- Socket half of a 60 A single-pole cam connector. Datum: its front face; depths run backwards.
- Takes a 17.3 mm nose, 21 long, in a 17.5 bore; the faces must touch.
- The nose locks on a brass rivet button centred at depth 11.5: shank 4 mm, 6 mm head inside the bore, tail spread from outside to 5.6 mm.
- It slides into a rubber grip with a 24.1 bore, which gives it 91 mm of length. An M8 screw enters from the side at depth 48.5, to 2.5 from the axis.
- From behind comes a 21 mm² lead: strands in a 30 mm copper shim with two wire tails, for an 8.8 bore, clamped by two M10 x 10 set screws that stop 0.8 from the axis.
- 10,000 a year.

I turn it from free-cutting brass bar, 24 mm thick, so it slides into the grip with little play.

The socket is drilled 16.5 and bored to 17.5, because the nose wedges against this wall and a drilled surface would be too rough and loose. At 23 mm deep it leaves 2 mm beyond the nose, so the front faces meet. The wall is 3.25 mm, which leaves about 200 mm² of brass at the button's hole, or 0.3 A/mm². A 1 mm bevel leads the nose in.

The button's hole is 4 mm, countersunk at 90 degrees to 6.4 mm at the surface. The spread tail therefore ends 0.4 mm below the outside at its middle, and 0.07 mm at its edges, where the bar curves away, and cannot catch in the grip.

At the rear, a bore 8.8 wide and 34 deep takes the lead. The two set screws stand 10 and 25 mm from the end, with about 6 mm of thread engaged. The M8 hole lies in solid brass between the two bores.

CAD program (OpenSCAD, mm):

```openscad
// Female contact. Z points forwards along the axis; the front face lies at Z = 40, so a depth is 40 - Z.

$fn = 96;
eps = 0.01;

RETAIN_Z = -8.5;
RETAIN_D = 8;
CONTACT_D = 24;
CONTACT_BACK = -51;
FEMALE_FACE = 40;
SOCKET_D = 17.5;
SOCKET_L = 23;
BUTTON_IN = 11.5;
BUTTON_D = 4;
BUTTON_SINK_D = 5.6;
BUTTON_SUNK = 0.4;
CABLE_BORE_D = 8.8;
CABLE_BORE_L = 34;
SET_D = 10;
SET_Z = [-26, -41];
SET_TAP = -0.6;
SET_DRILL = -2.85;
SET_DRILL_D = 8.5;
RETAIN_TAP_L = 12;
RETAIN_DRILL_D = 6.8;
RETAIN_DRILL_L = 15;
SOCKET_BORE = [
    [SOCKET_D / 2 + 1, FEMALE_FACE],
    [SOCKET_D / 2, FEMALE_FACE - 1],
    [SOCKET_D / 2, FEMALE_FACE - SOCKET_L]
];

r = CONTACT_D / 2;

// A profile of [radius, z] revolved about Z.
module turned(profile) {
    rotate_extrude() polygon(profile);
}

module rod(d, start, end) {
    translate([0, 0, start]) cylinder(d = d, h = end - start);
}

module drilled(d, start, end, point = 140) {
    tip = end + (end > start ? 1 : -1) * d / 2 / tan(point / 2);
    turned([[0, start], [d / 2, start], [d / 2, end], [0, tip]]);
}

// Turns Z into X, at that height.
module across(z, y = 0) {
    translate([0, y, z]) rotate([0, 90, 0]) children();
}

module cam_contact(front) {
    difference() {
        turned(concat(
            [[0, CONTACT_BACK], [r - 0.5, CONTACT_BACK], [r, CONTACT_BACK + 0.5]],
            front,
            [[0, front[len(front) - 1][1]]]
        ));
        drilled(CABLE_BORE_D, CONTACT_BACK - eps, CONTACT_BACK + CABLE_BORE_L);
        for (z = SET_Z)
            across(z) {
                rod(SET_D, SET_TAP, r + eps);
                drilled(SET_DRILL_D, r + eps, SET_DRILL);
            }
        across(RETAIN_Z) {
            rod(RETAIN_D, r - RETAIN_TAP_L, r + eps);
            drilled(RETAIN_DRILL_D, r + eps, r - RETAIN_DRILL_L);
        }
    }
}

// A countersunk hole down from the origin, with a 90 degree sink.
module countersunk(hole_r, sink_r, depth) {
    translate([0, 0, -depth]) cylinder(r = hole_r, h = depth + eps);
    turned([[0, -sink_r], [sink_r, 0], [sink_r, eps], [0, eps]]);
}

difference() {
    cam_contact([[r, FEMALE_FACE - 0.5], [r - 0.5, FEMALE_FACE]]);
    drilled(SOCKET_D - 1, FEMALE_FACE + eps, FEMALE_FACE - SOCKET_L - 1);
    turned(concat(
        [[0, FEMALE_FACE + eps], [SOCKET_BORE[0][0], FEMALE_FACE + eps]],
        SOCKET_BORE,
        [[0, FEMALE_FACE - SOCKET_L]]
    ));
    translate([r, 0, 0])
        across(FEMALE_FACE - BUTTON_IN)
            countersunk(BUTTON_D / 2, BUTTON_SINK_D / 2 + BUTTON_SUNK, r);
}
```
